This cover closes the right front corner of a warehouse robot, from its centre line to its side. Datum: the floor under the drive axle; x forward, y to the right. It fills the body's outline from x = 352 to the bowed nose at 450 and from 22 to 138 mm high; an angled corner runs from (370, 312) to (439, 205). The frame's nose stands 22 mm behind the skin, with M5 threads 70 mm up at (377, 244), (410, 185) and (418, 40). In the corner it carries an emergency stop (22 mm hole) and a reset switch (16 mm), safe from passing shelf legs, and below them a 110 x 16 mm light lens with a 100 x 30 mm lamp board 12 mm behind the skin. A contact strip, 12 mm high, is glued on 43 mm up; its lead enters at y = 108. Blows on the strip must reach the frame. Yearly need: 200; injection tools are limited to 400 mm.

The part has bosses, ribs and a deep recess, which a formed sheet can't give, and at 312 mm it is inside the tool limit. So I mould it in ABS with a 3 mm wall.

The switches sit in a recess 16 mm deep, drawn square to the angled corner. Only the stop button's cap stands a little proud, and a passing leg slides past the rest. A small rib crosses the sill between them.

Inside, a level ledge 70 mm up rests on the frame's three bosses and takes the screws from above. It thins from 3.5 to 2.4 mm so that it leaves the tool.

The skin alone would give way behind the contact strip. Two level ribs, 35 and 42 mm up, run back from it and end 1 mm short of the frame's nose, so a blow closes that gap and goes into the casting. The lower one, in the angled corner, has to pass under the lamp board, so it backs only the strip's lower edge. Two hollow bosses hold that board, and an 8 mm hole passes the strip's lead.

The model, in build123d:

```python
"""Right fascia. Here y points to the robot's left: the left fascia is drawn first and then mirrored, so the part lies at negative y."""

import functools
import math
from build123d import *

UP = (Align.CENTER, Align.CENTER, Align.MIN)
CLEAR = {3: 3.4, 4: 4.5, 5: 5.5, 6: 6.6, 8: 9}  # ISO 273 medium


def at_height(points, z):
    return [(x, y, z) for x, y in points]


HALF_WIDTH = 312
FACET_START = (370, HALF_WIDTH)
FACET_END = (439, 205)
HALF_LENGTH = 450
CORNER_R = 24
DRAFT = 1.5
SLOPE = math.tan(math.radians(DRAFT))
FACET_ANGLE = math.degrees(math.atan2(FACET_END[0] - FACET_START[0], FACET_START[1] - FACET_END[1]))
UNDERSIDE = 22
SKIRT_TOP = 66
FASCIA_X, FASCIA_TOP, FASCIA_WALL = 352, 138, 3
RECESS = (12, 112, 84, 134, 16)  # from, to, bottom, top, depth
STOP_AT = (34, 113)
RESET_AT = (88, 118)
SILL_RIB = (54, 3, 4)  # along, width, height
LENS_AT = (63, 58)
LENS_SIZE = (110, 16)
LAMP_Z = 53
LAMP_DEPTH = 12
LAMP_HOLES = [(-30, -10), (30, -10)]
FASCIA_CHIN = (36, 8)  # from z, step inward
FASCIA_LEDGE_Z, FASCIA_LEDGE = 70, 42
LEDGE_THICK = (3.5, 2.4)
LAMP_WAY = (429, 168)
BUMPER_Z = 43
BUMPER_LEAD_Y = 108
BUMPER_LEAD_D = 8
BACKING_THICK, BACKING_GAP = (2.5, 1.8), 1  # ribs that lead a blow on the strip into the cast nose: at root and edge
FACET_BACKING, BOW_BACKING_FROM = (16, 120, 35), 118  # from, to and z of the rib under the lamp board, and where the next begins
FASCIA_SCREWS = [(377, 244), (410, 185), (418, 40)]
LEDGE_HOLES = [(FASCIA_SCREWS, CLEAR[5]), ([LAMP_WAY, (LAMP_WAY[0], BUMPER_LEAD_Y)], 12)]
NOSE_INSET = 22


def side_plane(y):
    """A sketch plane with x forward and y up; it faces the robot's right."""
    return Plane.XZ.offset(-y)


def facet_plane(side, along=0, z=0, depth=0):
    """A plane on a front corner facet, facing outward."""
    out = Vector(math.cos(math.radians(FACET_ANGLE)), side * math.sin(math.radians(FACET_ANGLE)), 0)
    run = Vector(abs(out.Y), -side * out.X, 0)
    return Plane(Vector(FACET_START[0], side * FACET_START[1], z) + run * along - out * depth, x_dir=run * -side, z_dir=out)


def polygon(points, plane=Plane.XY):
    """A face through points (u, v) or (u, v, corner radius)."""
    with BuildSketch() as outline:
        flat = [p[:2] for p in points]
        turning = sum(a[0] * b[1] - a[1] * b[0] for a, b in zip(flat, flat[1:] + flat[:1]))
        Polygon(*(flat if turning > 0 else flat[::-1]), align=None)
        for u, v, radius in (p for p in points if len(p) == 3):
            fillet(outline.vertices().sort_by_distance((u, v, 0))[0], radius)
    return plane * outline.sketch.face()


def plan(z, side_in, end_in, start, radius=CORNER_R):
    """One half of the body in plan at height z, from x = start, set in from the sides and from facets and end."""
    tilt = math.radians(FACET_ANGLE)
    sag = HALF_LENGTH - FACET_END[0]
    bow = (FACET_END[1] ** 2 + sag ** 2) / (2 * sag)
    centre = HALF_LENGTH - bow
    facet = (FACET_START[0] - centre) * math.cos(tilt) + FACET_START[1] * math.sin(tilt) - end_in
    y0 = HALF_WIDTH - side_in
    x0 = centre + (facet - y0 * math.sin(tilt)) / math.cos(tilt)
    meet = tilt - math.acos(facet / (bow - end_in))
    x1, y1 = centre + (bow - end_in) * math.cos(meet), (bow - end_in) * math.sin(meet)
    with BuildSketch() as outline:
        with BuildLine():
            Polyline((x1, y1), (x0, y0), (start, y0), (start, -y0), (x0, -y0), (x1, -y1))
            ThreePointArc((x1, -y1), (HALF_LENGTH - end_in, 0), (x1, y1))
        make_face()
        fillet(outline.vertices().filter_by(lambda v: v.X > start + 1), radius)
    face = outline.sketch.face()
    return Pos(0, 0, z) * (face if face.normal_at().Z > 0 else -face)


def lean(z):
    """How far the drafted skin stands in at height z."""
    return (z - SKIRT_TOP) * SLOPE


def lamp_plane(side):
    return facet_plane(side, LENS_AT[0], LAMP_Z, LAMP_DEPTH)


def fascia_sections(inset, *heights, start=FASCIA_X - 50):
    """The front of the body at these heights, with its chin."""
    chin = [FASCIA_CHIN[1] * max(FASCIA_CHIN[0] - z, 0) / (FASCIA_CHIN[0] - UNDERSIDE) for z in heights]
    return [plan(z, lean(z) + inset, lean(z) + inset + c, start, CORNER_R - inset) for z, c in zip(heights, chin)]


def recess_sections(wall=0):
    """Mouth and floor of the left recess for the buttons, or of its back."""
    start, stop, low, high, depth = RECESS
    w, h, r = (stop - start) / 2 + wall, (high - low) / 2 + wall, 5 + wall
    return [polygon([(-w + k, -h + 2 * k, r), (w - k, -h + 2 * k, r), (w - k, h - k / 3, r), (-w + k, h - k / 3, r)], facet_plane(1, (start + stop) / 2, (low + high) / 2, deep))
            for deep, k in ((-2, 0), (depth + wall, 3))]


def button_recess():
    """The room of the left recess; a rib crosses its sill between the buttons."""
    (along, width, height), sill, depth = SILL_RIB, RECESS[2], RECESS[4]
    with BuildPart() as recess:
        loft(recess_sections(), ruled=True)
        for deep, narrower, higher in ((1, 0.8, 0), (depth + 1, 0, 6)):
            with BuildSketch(facet_plane(1, along, sill, deep)):
                Rectangle(width - narrower, 2 * (height + higher))
        loft(ruled=True, mode=Mode.SUBTRACT)
    return recess.part


def backing_rib(start, stop, z):
    """A level rib inside the left fascia, between two places along the facet; it ends just short of the cast nose."""
    root, lip = (z + thick for thick in BACKING_THICK)
    edge = plan(lip, -NOSE_INSET, lean(z) + NOSE_INSET - BACKING_GAP, FASCIA_X - 45)
    ends = [facet_plane(1, along, 0, depth).origin for along, depth in ((start, -5), (stop, -5), (stop - 4, 150), (start + 4, 150))]
    with BuildPart() as rib:
        extrude(polygon([(p.X, p.Y) for p in ends], Plane.XY.offset(z)), amount=BACKING_THICK[0])
        loft([Pos(0, 0, -FASCIA_WALL) * edge, edge, plan(root, -NOSE_INSET, lean(z) + FASCIA_WALL - 1, FASCIA_X - 45)], ruled=True, mode=Mode.SUBTRACT)
    return rib.part


@functools.cache
def fascia_hollow(proud=0):
    """The left half with all that the mould's core forms, square to the corner facet."""
    wall, depth, far = FASCIA_WALL, RECESS[4], HALF_LENGTH + 20
    root, lip = (FASCIA_LEDGE_Z + thick for thick in LEDGE_THICK)
    edge = plan(lip, 10, FASCIA_LEDGE, FASCIA_X - 45)
    with BuildPart() as fascia:
        loft(fascia_sections(-proud, UNDERSIDE, FASCIA_CHIN[0], FASCIA_TOP + 5, start=FASCIA_X - 30), ruled=True)
        loft([Pos(0, 0, -2 * wall) * edge, edge, *fascia_sections(wall, root, FASCIA_TOP + 6)], ruled=True, mode=Mode.SUBTRACT)
        loft(fascia_sections(wall, UNDERSIDE - 1, FASCIA_CHIN[0], FASCIA_LEDGE_Z), ruled=True, mode=Mode.SUBTRACT)
        with BuildPart():
            loft(recess_sections(wall), ruled=True)
            with Locations(lamp_plane(1)), Locations(*LAMP_HOLES):
                Cone(3, 3.4, LAMP_DEPTH, align=UP)
            add(backing_rib(*FACET_BACKING))
            add(backing_rib(BOW_BACKING_FROM, HALF_WIDTH + 10, BUMPER_Z - 1))
            loft(fascia_sections(wall / 2, UNDERSIDE, FASCIA_CHIN[0], FASCIA_TOP + 5), ruled=True, mode=Mode.INTERSECT)
        extrude(polygon([(FASCIA_X, 0), (far, 0), (far, FASCIA_TOP), (FASCIA_X, FASCIA_TOP, 5)], side_plane(0.3)), amount=-HALF_WIDTH - 5, mode=Mode.INTERSECT)
        with Locations(facet_plane(1, *STOP_AT, depth)):
            Hole(22.4 / 2, wall + 1)  # IEC 60947-5-1 panel hole
        with Locations(facet_plane(1, *RESET_AT, depth)):
            Hole(16.4 / 2, wall + 1)
        with BuildSketch(facet_plane(1, *LENS_AT, -2)):
            RectangleRounded(LENS_SIZE[0] + 0.4, LENS_SIZE[1] + 0.4, 3)
        extrude(amount=-8, mode=Mode.SUBTRACT)
        with Locations(lamp_plane(1)), Locations(*LAMP_HOLES):
            Cylinder(2.3 / 2, 9, align=UP, mode=Mode.SUBTRACT)
    return fascia.part


@functools.cache
def make_left_fascia():
    with BuildPart() as fascia:
        add(fascia_hollow())
        add(button_recess(), mode=Mode.SUBTRACT)
        for points, d in LEDGE_HOLES:
            with Locations(*at_height(points, FASCIA_LEDGE_Z)):
                Hole(d / 2, FASCIA_WALL + 1)
        with Locations(Plane.YZ.offset(HALF_LENGTH)), Locations((BUMPER_LEAD_Y, BUMPER_Z)):
            Hole(BUMPER_LEAD_D / 2, NOSE_INSET + 5)
    return fascia.part


with BuildPart() as fascia:
    add(make_left_fascia())
    mirror(about=Plane.XZ, mode=Mode.REPLACE)

result = fascia.part
```
